At a vacuum pump's exhaust end, this plate closes the ductile-iron stator and carries two shafts, 70 mm apart, whose rotors have 0.1 mm at their tips; it reaches 100 °C, comes off at overhaul, and 1,500 are needed a year. Outward from the stator's face, each shaft has a 36.5 mm labyrinth ring at 3.5 to 10.5 mm, a 40 × 7 mm lip seal at 11 mm, then a 1.4 mm spring and a 6204 bearing ending at 34 mm with M4 retainer screws on 57 mm circles, and nitrogen from above must reach both labyrinths. From midway between the shafts, M8 stator screws lie at ±86, ±44 mm, 8 mm dowels at ±95, −16, an oil cover's M6 screws at ±38, ±51.5 and ±86.5, 0 and 4 mm pins at 0, ±51.5, and M8 mounts at ±50, −87; a lifting plate, on two M6 screws 32 mm above the shafts and 9 and 25 mm from the stator, pulls one side with 343 N. In the joint with the stator, a 3 mm rubber cord runs round both shafts, 52 mm from their axes.

Both shafts have to stay in line with the stator's bores while the plate warms by 80 K. Aluminium would carry each shaft 35 × 12 × 10⁻⁶ × 80 = 0.03 mm further out than the iron stator, a third of the tip gap. So the plate is ductile iron too, sand-cast, stress-relieved and then machined.

Labyrinth, seal, spring and bearing lie one behind another, which makes it 34 mm thick. Their bores widen outward from 32 to 37, 40 and 47 mm, so all can be cut from one side.

A 4.2 mm drilling runs across the full width, 7 mm from the stator, and opens into both labyrinth chambers. A second drilling meets it from the top; the cross drilling has threaded ends for plugs.

Two feet reach down to the mounts, and one side is milled flat for the lifting plate. Screws in two M8 jacking holes push the plate off its dowels at overhaul.

The model, in CadQuery:

```python
"""End plate. At the exhaust end: nitrogen reaches both labyrinth chambers through one cross drilling."""

import math
import cadquery as cq

CASE_W = 230
DECK_Z = 27
SAND_DRAFT = 1.5
SAND_STOCK = 3
LEAD_IN = 1
PUMP_Z = 134
SPACING = 70
SHAFT_X = SPACING / 2
BODY_X = 103
BODY_Z = 58
BODY_R = 12
SPLIT_X = 95
DOWEL_D = 8
DOWEL_ROOM = 8.5
END_SCREWS = [(x, z) for x in (-86, 86) for z in (-44, 44)]
END_DOWELS = [(x, -16) for x in (-SPLIT_X, SPLIT_X)]
GASKET_R = 52
GASKET_RING = 3
GROOVES = {GASKET_RING: (4, 2.3)}  # cord: width and depth
SHAFT_HOLE = 32
END_T = 34  # depths in an end plate count from the stator
LABYRINTH_AT = 3.5
LABYRINTH_BORE = 37
SEAL_AT = 11
SEAL_OD = 40
BEARING_OD = 47
BEARING_W = 14
BEARING_AT = END_T - BEARING_W
BEARING_FLOOR = BEARING_AT - 1.5
RETAINER_PCD = 57
JACK_HOLES, JACK_THREAD, JACK_L = [(x, 20) for x in (-93, 93)], 8, 14  # screws in them push an end plate off at overhaul
PURGE_X, PURGE_AT, PURGE_D, PURGE_SEAT_D, PURGE_SEAT_X = 72, 7, 4.2, 10, BODY_X - 2
HOIST_X = BODY_X - SAND_STOCK
HOIST_FOOT = 22
HOIST_SCREWS = [(y, 32) for y in (-8, 8)]
COVER_R = 51.5
COVER_SCREWS = [*((x, z) for x in (-38, 38) for z in (-COVER_R, COVER_R)), (-SHAFT_X - COVER_R, 0), (SHAFT_X + COVER_R, 0)]
PIN_D = 4
PIN_ROOM = 5.5
COVER_DOWELS = [(0, z) for z in (-COVER_R, COVER_R)]  # pins that place the oil cover
MOUNT_X = 50
MOUNT_H = 20
FOOT_Z = DECK_Z + MOUNT_H - PUMP_Z
COVER_TAP = (6, 12)
RETAINER_TAP = (4, 8)
MOUNT_TAP = (8, 22)
PURGE_TAP = (5, 8)
HOIST_TAP = (6, 13)
X, Y, Z = (1, 0, 0), (0, 1, 0), (0, 0, 1)
BACK_X, BACK_Y, BACK_Z = (-1, 0, 0), (0, -1, 0), (0, 0, -1)
PITCH = {4: 0.7, 6: 1, 8: 1.25}
CLEAR = {8: 9}
DRILL_POINT = math.tan(math.radians(90 - 140 / 2))


def slope(degrees):
    return math.tan(math.radians(degrees))


def turned(profile, points, way):
    """Revolves a half section of (radius, depth) about way, at each point."""
    body = cq.Workplane("XZ").polyline(profile).close().revolve(360, (0, 0), (0, 1)).val()
    return cq.Workplane("XY").newObject([body.moved(cq.Plane(p, normal=way).location) for p in points])


def tap_drill(m):
    return round(m - PITCH[m], 1)


def tap(m, depth, points, way):
    """Blind tapped holes: the thread at its major diameter, the core hole three pitches deeper."""
    core, floor = tap_drill(m) / 2, depth + 3 * PITCH[m]
    return turned([(0, 0), (m / 2, 0), (m / 2, depth), (core, depth), (core, floor), (0, floor + core * DRILL_POINT)], points, way)


def ream(d, depth, points, way):
    """Blind reamed holes; the drill goes a little deeper."""
    pilot, floor = d / 2 - 0.1, depth + 0.6
    return turned([(0, 0), (d / 2, 0), (d / 2, depth), (pilot, depth), (pilot, floor), (0, floor + pilot * DRILL_POINT)], points, way)


SHAFTS = [(-SHAFT_X, 0), (SHAFT_X, 0)]
RETAINER_SCREWS = [
    (RETAINER_PCD / 2 * math.cos(math.radians(a)), RETAINER_PCD / 2 * math.sin(math.radians(a))) for a in (45, 135, 225, 315)
]

# The casting, drafted away from the stator
top, sole = BODY_Z + SAND_STOCK + 1, FOOT_Z - SAND_STOCK - 1
half = [
    (MOUNT_X - 19, -BODY_Z),
    (MOUNT_X - 15, sole),
    (MOUNT_X + 15, sole),
    (MOUNT_X + 19, -BODY_Z),
    (BODY_X, -BODY_Z),
    (BODY_X, top),
]
outline = (
    cq.Sketch()
    .polygon([*half, *((-x, z) for x, z in reversed(half)), half[0]])
    .vertices("(<X or >X) and (not >Y)")
    .fillet(BODY_R)
    .reset()
    .vertices(">Y")
    .fillet(BODY_R + 6)
    .reset()
    .vertices("<Y")
    .fillet(3)
    .reset()
    .vertices(cq.selectors.BoxSelector((-MOUNT_X - 20, -BODY_Z - 1, -1), (MOUNT_X + 20, -BODY_Z + 1, 1)))
    .fillet(4)
    .reset()
)
plate = (
    cq.Workplane(cq.Plane((0, -SAND_STOCK, 0), BACK_X, Y))
    .placeSketch(outline)
    .extrude(END_T + 2 * SAND_STOCK, taper=SAND_DRAFT)
)

# Machined faces
plate = plate.intersect(
    cq.Workplane("XY", origin=(0, 0, FOOT_Z)).box(CASE_W, END_T, BODY_Z - FOOT_Z, centered=(True, False, False))
)

# Shaft, labyrinth, seal and bearing bores, with lead-ins for the seal and the bearing
flare = LEAD_IN * slope(30)
bore = [
    (0, 0),
    (SHAFT_HOLE / 2, 0),
    (SHAFT_HOLE / 2, LABYRINTH_AT - 0.5),
    (LABYRINTH_BORE / 2, LABYRINTH_AT - 0.5),
    (LABYRINTH_BORE / 2, SEAL_AT),
    (SEAL_OD / 2, SEAL_AT),
    (SEAL_OD / 2, BEARING_FLOOR - LEAD_IN),
    (SEAL_OD / 2 + flare, BEARING_FLOOR),
    (BEARING_OD / 2, BEARING_FLOOR),
    (BEARING_OD / 2, END_T - LEAD_IN),
    (BEARING_OD / 2 + flare, END_T),
    (0, END_T),
]
plate = plate.cut(turned(bore, [(x, 0, z) for x, z in SHAFTS], Y))

# Groove round both shafts, in the face at 0
wide, deep = GROOVES[GASKET_RING]
outer, inner = 2 * GASKET_R + wide, 2 * GASKET_R - wide
plate = plate.cut(cq.Workplane("XZ").slot2D(SPACING + outer, outer).slot2D(SPACING + inner, inner).extrude(-deep))

# Screws and dowels
plate = plate.cut(cq.Workplane("XZ").pushPoints(END_SCREWS).circle(CLEAR[8] / 2).extrude(-END_T))
plate = plate.cut(ream(DOWEL_D, DOWEL_ROOM, [(x, 0, z) for x, z in END_DOWELS], Y))
plate = plate.cut(ream(PIN_D, PIN_ROOM, [(x, END_T, z) for x, z in COVER_DOWELS], BACK_Y))
plate = plate.cut(tap(*COVER_TAP, [(x, END_T, z) for x, z in COVER_SCREWS], BACK_Y))
plate = plate.cut(tap(*RETAINER_TAP, [(x + u, END_T, v) for x, _ in SHAFTS for u, v in RETAINER_SCREWS], BACK_Y))
plate = plate.cut(tap(*MOUNT_TAP, [(x, END_T / 2, FOOT_Z) for x in (-MOUNT_X, MOUNT_X)], Z))

# Hoist seat
plate = plate.cut(
    cq.Workplane("XY", origin=(HOIST_X, 0, HOIST_FOOT - 1)).box(
        BODY_X - HOIST_X, END_T, BODY_Z - HOIST_FOOT + 1, centered=False
    )
)
plate = plate.cut(tap(*HOIST_TAP, [(HOIST_X, END_T / 2 + y, z) for y, z in HOIST_SCREWS], BACK_X))

# Jack holes: threaded next to the stator, drilled clear behind
thread, clear, clear_l = JACK_THREAD / 2, CLEAR[JACK_THREAD] / 2, END_T - JACK_L
jack = [
    (0, 0),
    (clear, 0),
    (clear, clear_l),
    (thread, clear_l + (clear - thread) * DRILL_POINT),
    (thread, END_T),
    (0, END_T),
]
plate = plate.cut(turned(jack, [(x, END_T, z) for x, z in JACK_HOLES], BACK_Y))

# Purge: the cross drilling, its seats and threads, and the feed from the top
plate = plate.cut(cq.Workplane("YZ", origin=(-BODY_X, PURGE_AT, 0)).circle(PURGE_D / 2).extrude(2 * BODY_X))
purge_r, purge_l = PURGE_TAP[0] / 2, PURGE_TAP[1]
seat_r, seat_l = PURGE_SEAT_D / 2, BODY_X - PURGE_SEAT_X
seat = [(0, 0), (seat_r, 0), (seat_r, seat_l), (purge_r, seat_l), (purge_r, purge_l), (0, purge_l)]
for s, way in ((-1, X), (1, BACK_X)):
    plate = plate.cut(turned(seat, [(s * BODY_X, PURGE_AT, 0)], way))
feed = [
    (0, 0),
    (purge_r, 0),
    (purge_r, purge_l),
    (PURGE_D / 2, purge_l),
    (PURGE_D / 2, BODY_Z),
    (0, BODY_Z + PURGE_D / 2 * DRILL_POINT),
]
plate = plate.cut(turned(feed, [(PURGE_X, PURGE_AT, BODY_Z)], BACK_Z))

result = plate
```
